A robot's wheel turns on a 9.5 mm half-axle in two flanged bronze bushes, and this housing holds them in line. Take the inner face of a 6.35 mm side plate as datum: the plate has a 19 H7 seat, and a block with the same bore begins 3 mm further in. Three M3 screws on a 12.5 mm radius, at 45°, 135° and 225°, pass through plate and housing into the block, and a 3 mm dowel at 315° is held here and enters both. The bushes are 12.74 mm outside, for a press fit in 12.7 mm, and 6.35 mm long under a flange of 17.5 × 1.6 mm. The axle's two shoulders are 35.75 mm apart, the outer one 8 mm outside the datum, and need 0.2 mm of end float. Landing puts 180 N across the axle 46 mm outside the datum. Two are wanted yearly.

Bushes seated in two separate parts would be only as straight as the assembly. Here one reamed 12.7 mm bore takes a bush from each end, and the long spigot, flange and bore are turned in one chucking from 6061.

The end float fixes the length: 35.75 − 0.2 − 2 × 1.6 = 32.35 mm. That sets the bushes' middles 26 mm apart, and the landing loads the outer one with 180 × 68.8 / 26 = 476 N.

Both spigots are 18.97 mm, which slides into the 19 mm seats and leaves a 3.1 mm wall round the bushes. The short one fills the plate; the long one goes 23 mm into the block, so the moment enters the block over a good length.

The 3 mm flange fills the gap between plate and block and is clamped there. At 30 mm across it just surrounds the screw holes. The dowel is pressed into a 2.98 mm hole.

The part in build123d (millimetres):

```python
"""Bush housing. One reamed bore takes a bush from each end; the long spigot goes into the block, the short one carries the side plate.
z runs outward from the long spigot's free end, so the plate's inner face, the datum, is at z = 26. PLATE_X and HOUSING_X are measured from the robot's middle."""

import math
from build123d import *

M3_CLEAR = 3.4
DOWEL_PRESS = 2.98
LEAD_IN = 0.4
PLATE_X = 46
PLATE_T = 6.35
HOUSING_D, HOUSING_PLAY, HOUSING_X, HOUSING_FLANGE_D, HOUSING_FLANGE_T, HOUSING_SCREW_R = 19, 0.03, 20, 30, 3, 12.5
HOUSING_L = PLATE_X + PLATE_T - HOUSING_X
BUSH_OD = 12.7  # nominal, and the reamed bore's size; the bushes themselves are 0.04 over it
UP = (Align.CENTER, Align.CENTER, Align.MIN)
DOWN = (Align.CENTER, Align.CENTER, Align.MAX)


def polar(radius, angle):
    return radius * math.cos(math.radians(angle)), radius * math.sin(math.radians(angle))


*HOUSING_SCREWS, HOUSING_DOWEL = [polar(HOUSING_SCREW_R, a) for a in (45, 135, 225, 315)]

with BuildPart() as housing:
    Cylinder((HOUSING_D - HOUSING_PLAY) / 2, HOUSING_L, align=UP)
    with Locations((0, 0, PLATE_X - HOUSING_X)):
        Cylinder(HOUSING_FLANGE_D / 2, HOUSING_FLANGE_T, align=DOWN)
    chamfer(housing.edges().group_by(Axis.Z)[0] + housing.edges().group_by(Axis.Z)[-1], LEAD_IN)
    with Locations((0, 0, HOUSING_L), Rot(180, 0, 0)):
        CounterSinkHole(BUSH_OD / 2, BUSH_OD / 2 + LEAD_IN, HOUSING_L / 2, 90)
    with Locations(*HOUSING_SCREWS):
        Hole(M3_CLEAR / 2)
    with Locations(HOUSING_DOWEL):
        Hole(DOWEL_PRESS / 2)

result = housing.part
```
